- Guides the blade shaft of an oscillating knife at the lower end of its housing. Datum: the step in the housing that locates this part, heights up.
- Housing: 23 mm bore above the step, 30.4 mm below it.
- Shaft: 13.96 mm, turns and slides 3 mm at 2,000 strokes a minute. A 22 mm collar on it comes down to +18.0.
- Underneath, a threaded retainer starts at −3 and is 25.8 mm inside. It holds an O-ring, 16 x 5, centred at −12.25, which should press this part on its step with about 100 N.
- The 16 mm sleeve of a push-on foot may reach up to −9.5.
- Side load while cutting: up to 105 N.
- Dusty air, no regular greasing.
- 300 a year.

Sliding without regular grease points to a bearing plastic. Acetal turns well, and seat, rim and bore come from one chucking, so they run true to each other.

The bore is 14.05 mm and bears over 25.4 mm, so 105 N is 105 / (14 x 25.4) = 0.30 MPa on average. The body stops at +17.5, half a millimetre under the collar's lowest place.

A 28 mm rim, 2.7 thick, sits on the step and stays 0.3 mm clear of the retainer, so only the O-ring loads it. Below the rim a 21.8 mm nose reaches down into the retainer and ends in a cone that rises 30 degrees from the flat, or 120 degrees across. The cone squeezes the 5 mm cord by about 0.75 mm, or 15 per cent. The 100 N that this should give is an estimate to be tested. The last 2 mm of the bore opens to 16.4 mm for the foot's sleeve.

The model, in FreeCAD:

```python
"""Lower bush. The plain bearing in the neck; the O-ring under its cone presses it on its step with about 100 N. Origin: the face of its rim that bears there."""

import math
import FreeCAD as App
import Part
from FreeCAD import Vector

LEAD_IN = 0.3
SLIP = 0.02  # pilots
CHAMBER_D = 23
BUSH_BORE = 14.05  # 0.09 over the shaft
BUSH_BODY, BUSH_MOUTH = 17.5, 1  # until the shaft's drive is fitted, its collar rests on the bush, 0.5 under its lowest working place
BUSH_RIM_D, BUSH_RIM = 28, 2.7  # the rim stays 0.3 clear of the retainer
BUSH_NOSE_D, BUSH_TIP_D, BUSH_NOSE, BUSH_CONE = 21.8, 17.6, 8.5, 30  # the cone squeezes the O-ring by 15 %
SLEEVE_ROOM_D, SLEEVE_ROOM = 16.4, 2  # for the end of the foot's sleeve


def turned(points):
    """Revolves an outline of (radius, z) about Z."""
    outline = Part.makePolygon([Vector(r, 0, z) for r, z in points + points[:1]])
    return Part.Face(outline).revolve(Vector(0, 0, 0), Vector(0, 0, 1), 360)


inside, body, rim, nose, tip, room, e = BUSH_BORE / 2, (CHAMBER_D - SLIP) / 2, BUSH_RIM_D / 2, BUSH_NOSE_D / 2, BUSH_TIP_D / 2, SLEEVE_ROOM_D / 2, LEAD_IN
end, rise = -BUSH_RIM - BUSH_NOSE, (nose - tip) * math.tan(math.radians(BUSH_CONE))
bush = turned([(room, end), (tip, end), (nose, end + rise), (nose, -BUSH_RIM), (rim, -BUSH_RIM), (rim, 0), (body, 0), (body, BUSH_BODY - e), (body - e, BUSH_BODY),
               (inside + BUSH_MOUTH, BUSH_BODY), (inside, BUSH_BODY - BUSH_MOUTH), (inside, end + SLEEVE_ROOM + e), (inside + e, end + SLEEVE_ROOM), (room, end + SLEEVE_ROOM)])

result = bush
Part.show(result)
```
